- Shows from outside whether a valve is open or shut. It rides on a nut that travels 51 mm inside a closed housing.
- Nut: a flat face with an M3 thread, 11 mm deep and square to the face. This face is the datum.
- Cover: its outer face lies 24 mm from the datum, with a slot 6 mm wide and 59 mm long. Marks beside the slot show the two end positions.
- The cover is already on when the pointer goes in.
- It carries no load but a stray touch, and must not rub on the cover.
- Near a body baked at 250 °C. 600 a year.

Since the cover is on first, the pointer has to go in through the slot and be tightened from outside. It is one turned pin with a screwdriver slot in its head.

The 5 mm body leaves 0.5 mm on each side of the slot. At the ends of the 51 mm travel it still has about 1.6 mm. The body is 24.55 mm long, so the 7 mm head runs about 0.5 mm in front of the cover. The head is wider than the slot, which makes it easy to see against the marks.

An M3 thread, 6 mm long, screws into the nut until the body's shoulder seats on the nut's face; that sets the length. A small relief behind the thread lets the shoulder seat fully.

303 stainless turns freely, needs no coating and stands the heat. The part is passivated after tumbling.

The model, in build123d:

```python
"""Pointer."""

from build123d import *

RUNNING = 0.05
COVER_X = -33.5
COVER_T = 2
WAY_D = 23
NUT_BLOCK = WAY_D - 2 * RUNNING
POINTER_D, KNOB_D, KNOB_H = 5, 7, 2.5
POINTER_THREAD = 6
POINTER_RELIEF = (2.3, 1.3)
KNOB_SLOT = 1
POINTER_L = -COVER_X + COVER_T + 0.5 - NUT_BLOCK / 2
UP, DOWN = (Align.CENTER, Align.CENTER, Align.MIN), (Align.CENTER, Align.CENTER, Align.MAX)


def turned(*profile):
    """A solid of revolution about Z from (radius, z) corners."""
    with BuildPart(mode=Mode.PRIVATE) as piece:
        with BuildSketch(Plane.XZ):
            Polygon(*profile, align=None)
        revolve(axis=Axis.Z)
    return piece.part


def relief(root, width):
    """The room of a thread's relief groove, down from z = 0."""
    return turned((root / 2, 0), (root / 2, -width), (root, -width), (root, 0))


with BuildPart() as pointer:
    Cylinder(3 / 2, POINTER_THREAD, align=DOWN)
    chamfer(pointer.edges().sort_by(Axis.Z)[0], 0.3)
    add(relief(*POINTER_RELIEF), mode=Mode.SUBTRACT)
    Cylinder(POINTER_D / 2, POINTER_L, align=UP)
    with Locations((0, 0, POINTER_L)):
        Cylinder(KNOB_D / 2, KNOB_H, align=UP)
    with Locations((0, 0, POINTER_L + KNOB_H)):  # for a screwdriver
        Box(KNOB_SLOT, KNOB_D + 1, KNOB_SLOT, align=DOWN, mode=Mode.SUBTRACT)

result = pointer.part
```
